This is the fixed foot of a robot arm. It holds the arm's first joint drive. Heights are from its mounting face.

- Mount: recess of 100 mm, 4 mm deep, six M8 threads on a 116 mm circle, and a 6 mm dowel standing 6 mm out on that circle.
- Drive: its ring, 81.98 mm across, lies 73 to 83 mm up and has twelve radial M3 threads at 78 mm. At that height a 3 mm key pin stands 1.2 mm out of the ring, 67.5° from the mount's dowel, anticlockwise from above; the next thread is 7.5° further on. The drive goes in from above. Below the ring it is at most 78 mm across, and it ends 11 mm above the mount.
- The turning shoulder, 90 mm across, starts at 88 mm. Its edge has a notch for a 3 mm gauge pin, which at the joint's zero lies above the middle between the two glands, and needs its like in the base.
- Two cables enter from the side through M12 glands, and are plugged into the drive from below before mounting.
- Load: about 65 N m of bending, 82 N m of twist in peaks.
- Indoors, in view; 200 a year.

Everything here is round about one axis, so I turn it from a 6061 slug and then mill the holes. Powder coat finishes the visible skin.

The outside flares from the shoulder's 90 mm to a 140 mm rim, which carries the M8 circle. The screws sit in 15 mm notches cut down into the flare, with 17 mm of metal under their heads. A spigot, 3 mm high, centres the base, and a 7 mm deep dowel hole fixes its angle.

At the top, an 82 mm bore ends on a shoulder at 73 mm, where the drive's ring comes to rest. The wall there is 4 mm, enough to sink the heads of twelve M3 screws. Lower down the bore opens out, to 94 mm at the bottom, so that the cables can be plugged from below.

The two gland threads lie side by side, 25 mm apart and 14 mm up, where the wall is thick. Each has a flat of 23 mm for the gland's hexagon.

The model, in FreeCAD:

```python
"""Base."""

import math
import FreeCAD as App
import Part
from FreeCAD import Vector

EDGE_BREAK = 0.3
BASE_D, BASE_RIM, BASE_FLARE, BASE_BLEND = 140, 13, 42, 30
BASE_PCD, BASE_SCREWS, BASE_SEAT, BASE_NOTCH = 116, 6, 17, 15
BASE_SPIGOT, BASE_SPIGOT_HIGH = 100, 3
BASE_DOWEL_PROUD = 6
BASE_DOWEL_HOLE = 6.03
INLET_AT, INLET_FACE, INLET_SIDE, INLET_SPOT = 14, 59, 12.5, 23  # the two cable glands in the base's side
SEAM_1 = 88
SEAM_GAP, ROW_PITCH = 0.5, 20
SPIGOT_FIT = 0.08
SHOULDER_RING = 10
DOWEL = 3
KEY_WAY = 3.1
KEY_WAY_OUT = 0.6
ZERO_NOTCH, ZERO_LONG, ZERO_SUNK = 3, 4, 0.5  # at a joint's zero, a gauge pin of 3 drops into a notch on each side of its seam
CLEAR = {3: 3.4, 8: 9}

# The large joint module
FLANGE = 78
SEAT = 23  # its flange's front face
SCREWS = 12  # in the mount ring, and in each radial row
RING = FLANGE + 4
TUBE = FLANGE + 12
ROOM = FLANGE + 0.6  # the bore that lets the flange in
ROW = SEAT - SHOULDER_RING / 2
SEAM = ROW - ROW_PITCH / 2

ORIGIN, Y_AXIS, Z_AXIS = Vector(0, 0, 0), Vector(0, 1, 0), Vector(0, 0, 1)


def polar(radius, angle):
    return radius * math.cos(math.radians(angle)), radius * math.sin(math.radians(angle))


def circle(pcd, count, start=0):
    """The (x, y) of evenly spaced holes."""
    return [polar(pcd / 2, start + 360 * k / count) for k in range(count)]


def corners(points):
    """The points that each (r, z) corner of an outline runs through. A third number rounds its corner, or, if negative, chamfers it."""
    out = []
    for k, (r, z, *size) in enumerate(points):
        here = Vector(r, 0, z)
        if not size:
            out.append([here])
            continue
        r0, z0 = points[k - 1][:2]
        r1, z1 = points[(k + 1) % len(points)][:2]
        before = (Vector(r0, 0, z0) - here).normalize()
        after = (Vector(r1, 0, z1) - here).normalize()
        if size[0] < 0:
            out.append([here - before * size[0], here - after * size[0]])
        else:
            half = before.getAngle(after) / 2
            back = size[0] / math.tan(half)
            middle = here + (before + after).normalize() * (size[0] / math.sin(half) - size[0])
            out.append([here + before * back, middle, here + after * back])
    return out


def half_section(points):
    """The face in the XZ plane that a turned piece is revolved from."""
    edges, path = [], corners(points)
    for before, here in zip(path[-1:] + path, path):
        edges.append(Part.LineSegment(before[-1], here[0]).toShape())
        if len(here) == 2:
            edges.append(Part.LineSegment(*here).toShape())
        elif len(here) == 3:
            edges.append(Part.Arc(*here).toShape())
    return Part.Face(Part.Wire(edges))


def turned(points):
    """A solid of revolution about Z."""
    return half_section(points).revolve(ORIGIN, Z_AXIS, 360)


def reamed(d, depth):
    """A blind pin hole, up from z = 0, with the drill 1.5 deeper."""
    core, floor = round(d - 0.2, 1) / 2, depth + 1.5
    tip = floor + core * math.tan(math.radians(20))
    return turned([(0, -1), (d / 2, -1), (d / 2, depth), (core, depth), (core, floor), (0, tip)])


def countersunk(d, mouth, depth):
    r = CLEAR[d] / 2
    return turned([(0, 1), (0, -depth), (r, -depth), (r, r - mouth / 2), (mouth / 2 + 1, 1)])


def groove(wide, depth):
    """A way in from an end face, round at the origin and open along +X."""
    r, far = wide / 2, wide + 1
    a, b = Vector(0, r, -depth), Vector(0, -r, -depth)
    end = Part.Arc(a, Vector(-r, 0, -depth), b).toShape()
    sides = Part.makePolygon([b, Vector(far, -r, -depth), Vector(far, r, -depth), a])
    return Part.Face(Part.Wire([end] + sides.Edges)).extrude(Vector(0, 0, depth + 1))


ROW_MOUTH = 7.1
LEAD_IN = 0.4
BASE_TURN = 15  # module 1 in the base
KEY_ANGLE = -(BASE_TURN + 90 + 90 / SCREWS)  # a key pin stands in its row of screws, a quarter of their pitch from one
BASE_HOLES = circle(BASE_PCD, BASE_SCREWS, 30)
INLET_THREAD = 12
END = SEAM_1 - SEAM_GAP / 2


def base_outline():
    spigot = (BASE_SPIGOT - SPIGOT_FIT) / 2
    seat = SEAM_1 + SEAM - SEAT
    return [(spigot - 3, -BASE_SPIGOT_HIGH), (spigot, -BASE_SPIGOT_HIGH, -0.5), (spigot, 0), (BASE_D / 2, 0, -0.5), (BASE_D / 2, BASE_RIM, 3),
            (TUBE / 2, BASE_FLARE, BASE_BLEND), (TUBE / 2, END, -EDGE_BREAK), (RING / 2, END, -LEAD_IN), (RING / 2, seat), (ROOM / 2, seat), (ROOM / 2, seat - 5),
            (TUBE / 2 - 3, seat - 8), (TUBE / 2 - 3, BASE_FLARE), (spigot - 3, BASE_FLARE - 14)]


base = turned(base_outline())
cuts = []

# Mounting screws and dowel
for x, y in BASE_HOLES:
    cuts.append(Part.makeCylinder(CLEAR[8] / 2, BASE_SEAT + 2, Vector(x, y, -1)))
    cuts.append(Part.makeCylinder(BASE_NOTCH / 2, BASE_FLARE, Vector(x, y, BASE_SEAT)))
cuts.append(reamed(BASE_DOWEL_HOLE, BASE_DOWEL_PROUD + 1).translated(Vector(-BASE_PCD / 2, 0, 0)))

# Cable inlets
for side in (-1, 1):
    y = side * INLET_SIDE
    cuts.append(Part.makeCylinder(INLET_THREAD / 2, 19, Vector(INLET_FACE - 18, y, INLET_AT), Vector(1, 0, 0)))
    cuts.append(Part.makeCylinder(INLET_SPOT / 2, 20, Vector(INLET_FACE, y, INLET_AT), Vector(1, 0, 0)))

# Radial screws of module 1
screw = countersunk(3, ROW_MOUTH, 6).rotated(ORIGIN, Y_AXIS, 90)
screw = screw.translated(Vector(TUBE / 2, 0, SEAM_1 + SEAM - ROW))
for k in range(SCREWS):
    cuts.append(screw.rotated(ORIGIN, Z_AXIS, BASE_TURN + 360 * k / SCREWS))

# The key's way and the zero notch
key = groove(KEY_WAY, (ROW_PITCH + DOWEL + SEAM_GAP) / 2).rotated(ORIGIN, Z_AXIS, 180)
key = key.translated(Vector(RING / 2 + KEY_WAY_OUT, 0, END))
cuts.append(key.rotated(ORIGIN, Z_AXIS, KEY_ANGLE))
cuts.append(groove(ZERO_NOTCH, ZERO_LONG).translated(Vector(TUBE / 2 - ZERO_SUNK, 0, END)))

for tool in cuts:
    base = base.cut(tool)

result = base.removeSplitter()
Part.show(result)
```
